- Soft body of a polisher's 180 mm backing pad. It presses bonnets and sanding discs on car paint, and its edge must not mark the paint.
- Datum: its flat lower face, to which a 178 mm hook sheet is glued.
- It holds a steel insert made of two welded pieces:
  - a disc 130 mm across, from 1 to 4 mm high, with a 16 mm centre hole and ten 16 mm holes on a 46 mm radius;
  - a nut on top, up to 27.5 mm high, 22 mm across with two flats at 19 mm, and a 28 mm flange at its foot.
- The nut's top face must stay bare, as it seats on the spindle. Below the nut, the disc's 16 mm centre hole must stay open.
- The head's underside is 37.5 mm above the datum.
- 3,000 rpm; 3.5 Nm when it catches; 67 N on one edge.
- Wax, oil, water, dust; 5 to 40 °C. 60,000 a year.

Oil and wax in the compounds point to NBR rubber. It is moulded round the steel insert in one step, so the steel needs no screws or glue.

**Grip on the steel.** Rubber fills the ten holes and ties the layers above and below the disc together. At 3.5 Nm each hole carries only 3.5 / (0.046 × 10) = 7.6 N. The hub, 32 mm across, also wraps the nut's flats.

**Stiff middle, soft edge.** Rubber covers the disc by 1 mm below. Above, it tapers from 10.5 mm high near the hub to 3.5 mm near the rim. The outer 25 mm has no steel in it, so an edge that touches paint gives way. The rim is rounded for the same reason.

**Nut left free.** The hub ends at 22.5 mm, 5 mm below the nut's top, so rubber cannot get between nut and spindle. A 16 mm hole through the bottom carries on the one in the disc, so the thread stays open below.

The part in CadQuery (millimetres):

```python
"""Pad."""

import math
import cadquery as cq

DATUM_HEIGHT = 79
PAD_D = 180
HOOK_T = 1.5
HUB_D = 32
HUB_TOP = -55
NUT_D, NUT_FLATS, NUT_TOP = 22, 19, -50
NUT_LENGTH, NUT_FLANGE_D, NUT_FLANGE_T, PAD_HOLE = 23.5, 28, 3, 16
CORE_D, CORE_T, CORE_HOLE = 130, 3, 16  # the pad's steel core
CORE_HOLES = [(46 * math.cos(k * math.tau / 10), 46 * math.sin(k * math.tau / 10)) for k in range(10)]  # the rubber keys through them
NUT_Z = DATUM_HEIGHT + NUT_TOP - NUT_LENGTH - HOOK_T  # above the pad's face


def nut_profile():
    r, flange_r = NUT_D / 2, NUT_FLANGE_D / 2
    return [(flange_r, 0), (flange_r, NUT_FLANGE_T), (r, NUT_FLANGE_T + 1), (r, NUT_LENGTH - 1), (r - 1, NUT_LENGTH)]


def make_pad_nut():
    return (
        cq.Workplane("XZ")
        .polyline([(0, 0), *nut_profile(), (0, NUT_LENGTH)])
        .close()
        .revolve(360, (0, 0), (0, 1))
        .intersect(cq.Workplane().box(NUT_FLATS, 2 * NUT_FLANGE_D, 2 * NUT_LENGTH))
    )


def make_pad_core():
    return (
        cq.Workplane()
        .circle(CORE_D / 2)
        .circle(PAD_HOLE / 2)
        .pushPoints(CORE_HOLES)
        .circle(CORE_HOLE / 2)
        .extrude(CORE_T)
    )


def pad_insert():
    """The nut, welded on the core."""
    nut = make_pad_nut().translate((0, 0, NUT_Z))
    return nut.union(make_pad_core().translate((0, 0, NUT_Z - CORE_T)))


def pad_rubber():
    r, top = PAD_D / 2, DATUM_HEIGHT + HUB_TOP - HOOK_T
    return (
        cq.Workplane("XZ")
        .moveTo(HUB_D / 2 + 0.5, 15)
        .lineTo(HUB_D / 2, top)
        .lineTo(PAD_HOLE / 2, top)
        .lineTo(PAD_HOLE / 2, 0)
        .lineTo(r - 0.6, 0)
        .threePointArc((r, 1.5), (r - 3, 3.5))
        .spline(
            [(55, 5.8), (26, 10.5), (HUB_D / 2 + 0.5, 15)],
            tangents=[(-1, 0.05), (-0.3, 1)],
            includeCurrent=True,
        )
        .close()
        .revolve(360, (0, 0), (0, 1))
        .faces(">Z")
        .edges(cq.selectors.RadiusNthSelector(-1))
        .fillet(3)
    )


result = pad_rubber().cut(pad_insert())
```
